Where a harness plug passes through a car door's inner panel, the gap round the motor's plug cup has to be closed against spray. Heights are from the cup's rim.

- Cup: 34.8 mm outside, with 5.5 mm of its height free for gripping. A latch window in its side, 2.7 to 4.5 mm below the rim, must be covered too.
- The 29.5 mm plug goes in and out through the new piece.
- Panel: 40 mm hole on the cup's axis, underside at 2.5 mm.
- It is pushed on by hand and stays on while the unit is handled.
- Weather and ozone, -30 to 80 °C.
- 200,000 a year.

EPDM is the rubber for weather and ozone, and a ring without undercuts strips easily from its mould.

The bore is 32.7 mm on a 34.8 mm cup. That 6% stretch holds the boot on without a clamp and presses it over the latch window, which lies inside the 5.5 mm grip. An inner lip rests on the cup's rim and sets how far the boot goes on; its 30 mm opening lets the plug through.

Outside, a thin skirt spreads to 46.6 mm. Its upper side is a cone, which centres itself in the 40 mm hole. Left free, the cone would meet that edge 3.3 mm above the rim. The panel is at 2.5 mm, so the skirt is bent down by about 0.8 mm and keeps pressing as the panel's height varies.

The model, in CadQuery:

```python
"""Boot. The cup's rim is at z = 15.5 (CUP_TOP), the boot's lower edge at z = 10 (WORM_Z)."""

import cadquery as cq

WORM_Z = 10
CUP_R = 17.4
CUP_TOP = 15.5


def profile(corners):
    """A closed outline; a third number rounds that corner."""
    points = [c[:2] for c in corners]
    sketch = cq.Sketch().polygon([*points, points[0]])
    for x, y, *radius in corners:
        if radius:
            corner = cq.selectors.NearestToPointSelector((x, y, 0))
            sketch = sketch.reset().vertices(corner).fillet(radius[0])
    return sketch.reset()


def turned(corners):
    return cq.Workplane("XZ").placeSketch(profile(corners)).revolve(360, (0, 0, 0), (0, 1, 0))


BOOT_LIP = 23.3, 16.5

grip = 0.94 * CUP_R  # stretched over the cup
boot = turned([(grip, WORM_Z), (19.5, WORM_Z, 0.5), (19.5, BOOT_LIP[1] + 0.7, 0.6), (BOOT_LIP[0], BOOT_LIP[1] - 0.8, 0.4), (BOOT_LIP[0], BOOT_LIP[1] + 0.6, 0.6),
               (17.8, 20, 1), (17, 21, 0.6), (15, 21, 0.6), (15, CUP_TOP), (grip, CUP_TOP)])

result = boot
```
